A pipette's removable head is pushed, and at times pulled, by a magnet in the handle. The head's plastic pushrod needs a counterpart for that magnet. From the pushrod's end face, 10.6 mm across, a hole of 6.41 mm goes 5.7 mm down, narrowing to 6.3 mm. The magnet's face, 8 mm across, comes to rest 2.9 mm above the end face; a plastic lip with a 7.3 mm opening stands 0.5 mm in front of it. All this slides in an 11.4 mm bore. The magnet pushes with up to 107 N and pulls with about 20 N, and the head turns under it by hand. The head is autoclaved at 121 °C. We need 5,000 a year.

The piece must be magnetic and must not rust in steam, which leads to ferritic stainless steel, 430. It is a short stepped pin, so it is cold headed from wire with little waste, and its plug is knurled afterwards.

The plug is 6.5 mm across and 5 mm long. Set hot into the smaller hole, it lets the plastic flow into the knurl, which then resists the 20 N pull.

A rim, 10 mm across and 2 mm thick, carries the push. Within its rounded edge it bears on about 36 mm² of plastic, so 107 N gives 3 MPa.

Above the rim a nose of 6.5 mm rises 0.9 mm. It passes the 7.3 mm lip with 0.4 mm all round and touches the magnet itself, while the rim stays 0.4 mm short of the lip. Steel on magnet also makes the turning face. The 0.3 mm radii suit the heading die.

The model, in build123d:

```python
"""Keeper. Magnetic stainless steel, so that the head bears the autoclave; its knurled plug is set hot into the pushrod."""

from build123d import *

KEEPER_D, KEEPER_PLUG, KEEPER_RIM_D, KEEPER_RIM_T, KEEPER_NOSE = 6.5, 5, 10, 2, 0.9


def revolved(*points, rounds=()):
    """A body of revolution about Z from (radius, height) corners; rounds are (corner's number, radius)."""
    with BuildPart() as body:
        with BuildSketch(Plane.XZ) as section:
            Polygon(*points, align=None)
            for corner, radius in rounds:
                fillet(section.vertices().sort_by_distance(points[corner])[0], radius)
        revolve(axis=Axis.Z)
    return body.part


r, rim, top = KEEPER_D / 2, KEEPER_RIM_D / 2, KEEPER_RIM_T + KEEPER_NOSE
with BuildPart() as keeper:
    add(revolved((0, -KEEPER_PLUG), (r, -KEEPER_PLUG), (r, 0), (rim, 0), (rim, KEEPER_RIM_T), (r, KEEPER_RIM_T), (r, top), (0, top), rounds=[(k, 0.3) for k in (1, 3, 4, 6)]))

result = keeper.part
```
